This cover closes the lower left front corner of a cleaning robot, between the front panels, the cheek above and the flank behind. Corners are in mm from the centre line, the robot's front and the floor. The joint lines with its neighbours run through (156, 34, 402), (416, 175, 379), (363, 170, 232), (196, 96, 232), (84, 40, 240), (88, 25, 258) and (113, 25, 370), and each joint needs a 3 mm gap. The dock's water nozzle enters through an opening whose corners, seen square to the bezel, are at (134, 39, 355), (325, 141, 346), (343, 153, 327), (285, 130, 265) and (116, 39, 267), rounded to 14 mm, into which a separate bezel is bonded. Two M6 screws hold the cover from below, through the floor plate, in bosses that are bonded inside its ledge. Splashes and knocks are usual. 300 a year.

A painted shell of this size, at 300 a year, suits pressure-formed ABS: one single-sided mould, and edges that a router trims afterwards. ABS also lets the bezel be bonded in.

- **Faces:** the opening is cut square to one flat facet, but its lower rear edge runs over a fold onto faces that stand up to 12 mm further out. A bezel with a flat rim, 1 mm proud of the facet, ends there up to 8 mm behind the wall's inside: it can't be bonded along that edge, and splashes get in. So the bezel's designer is asked to raise its rim there by up to 12 mm, to follow the wall and stand 1 mm proud of it. The opening's sides run straight along the pull, so the raised rim slides in from outside and meets the wall's edge all round for bonding. The bezel's model still lacks this raised rim, and neither part should be made before it has it. Above the opening a sloping ledge steps out to meet the cheek, and below it the surface turns back toward the foot. These folds stiffen the 3 mm wall.
- **Pull:** the shell leaves its mould square to the opening's facet, about 27 degrees outward. Every face opens by more than 40 degrees to that direction, so nothing is undercut.
- **Edges:** outline and opening are routed along the same direction, in one set-up. The outline lies 1.5 mm inside the joint lines, half of each gap.

CAD program (CadQuery, mm):

```python
"""Left fascia. It is built in the frame of its pull: the origin is LEDGE_START, (107, 38, 370) on the robot, z points out of the mould and y up."""

import cadquery as cq

WALL = 3
SEAM = 3
BELT_Z = 1135
NOSE_Y = 25
V_TOP, V_KNEE, HEX_FOOT = (205, 120, BELT_Z), (69, NOSE_Y, 525), (156, 34, 402)
CHIN_TOP, CHIN_FOOT, CHIN_LIP = (113, NOSE_Y, 370), (88, NOSE_Y, 258), (84, 40, 240)
SHOULDER, HIP, WAIST = (358, 207, BELT_Z), (416, 175, 379), (443, 219, 367)
LEDGE_END, SKIRT_FRONT = (352, 163, 360), (363, 170, 232)
JAW_KNEE, JAW_FOOT, LEDGE_START, LEDGE_TOP, POCKET_FOOT = (244, 110, 264), (196, 96, 232), (107, 38, 370), (151, 43, 402), (84, 36, 258)
POCKET_EDGE = [(134, 39, 355), (325, 141, 346), (343, 153, 327), (285, 130, 265), (116, 39, 267)]
POCKET_R = 14
REACH = 50  # of the cutters, to each side of the pull's origin


def facet(a, b, c=None, inside=(0, 500, 800)):
    """The plane through three corners, facing out. With two corners it runs straight across the robot."""
    a, b = cq.Vector(a), cq.Vector(b)
    across = cq.Vector(c) - a if c else cq.Vector(1, 0, 0)
    normal = (b - a).cross(across).normalized()
    return cq.Plane(origin=a, normal=normal if normal.dot(a - cq.Vector(inside)) > 0 else -normal)


def beyond(plane, depth):
    """What lies outside a facet that is sunk by depth."""
    return cq.Workplane(plane).workplane(offset=-depth).rect(6000, 6000).extrude(3000)


NOSE_FACET, CHEEK_FACET = facet(V_KNEE, CHIN_TOP), facet(V_TOP, SHOULDER, HIP)
POCKET_FACET, LEDGE_FACET = facet(LEDGE_START, POCKET_FOOT, LEDGE_END), facet(LEDGE_START, LEDGE_TOP, HIP)

# The upright view of the pocket's facet
OUT = POCKET_FACET.zDir
PULL = cq.Plane(origin=LEDGE_START, xDir=(-OUT.y, OUT.x, 0), normal=OUT)


def body_skin(depth):
    """The robot's faceted body around the left cheek, sunk by depth; the cover is cut from it."""
    body = cq.Workplane("XY").box(1500, 2000, 1700).translate((0, 700, 750))
    for plane in (CHEEK_FACET, NOSE_FACET, facet(SHOULDER, HIP, WAIST), facet(HIP, WAIST, SKIRT_FRONT),
                  facet(CHIN_FOOT, CHIN_LIP), facet(HIP, SKIRT_FRONT, JAW_KNEE), facet(CHIN_FOOT, JAW_KNEE, JAW_FOOT)):
        body = body.cut(beyond(plane, depth))
    scoop = (
        beyond(LEDGE_FACET, depth)
        .intersect(beyond(POCKET_FACET, depth))
        .intersect(beyond(facet(LEDGE_END, HIP, JAW_KNEE), depth))
    )  # the step under the cheek
    return body.cut(scoop)


def nearest(shape, point, step=1e-3):
    """The point of the shape that is nearest to one outside it, from the slope of the squared distance."""
    p = cq.Vector(point)

    def square(q):
        return shape.distance(cq.Vertex.makeVertex(*q.toTuple())) ** 2

    ways = [cq.Vector(step, 0, 0), cq.Vector(0, step, 0), cq.Vector(0, 0, step)]
    return p - cq.Vector(*[(square(p + w) - square(p - w)) / (4 * step) for w in ways])


def seen(points):
    """The points as the pull sees them."""
    return [PULL.toLocalCoords(cq.Vector(p)).toTuple()[:2] for p in points]


def laid(body):
    """The body in the frame of the pull."""
    return cq.Workplane(obj=body.val().moved(cq.Location(PULL).inverse))


def seams(points):
    """A cover's edge, half a seam inside the line that runs through the middle of the wall."""
    middle = body_skin(WALL / 2).val()
    return (
        cq.Workplane("XY")
        .polyline(seen([nearest(middle, p) for p in points]))
        .close()
        .offset2D(-SEAM / 2, "intersection")
        .extrude(REACH, both=True)
    )


def pocket_window():
    return (
        cq.Workplane("XY")
        .polyline(seen(POCKET_EDGE))
        .close()
        .extrude(REACH, both=True)
        .edges("|Z")
        .fillet(POCKET_R)
    )


def make_left_fascia():
    """A pressure-formed cover: the wall under the skin, routed along its pull."""
    edge = seams([CHIN_TOP, CHIN_FOOT, CHIN_LIP, JAW_FOOT, SKIRT_FRONT, HIP, HEX_FOOT])
    return edge.intersect(laid(body_skin(0))).cut(laid(body_skin(WALL))).cut(pocket_window())


result = make_left_fascia()
```
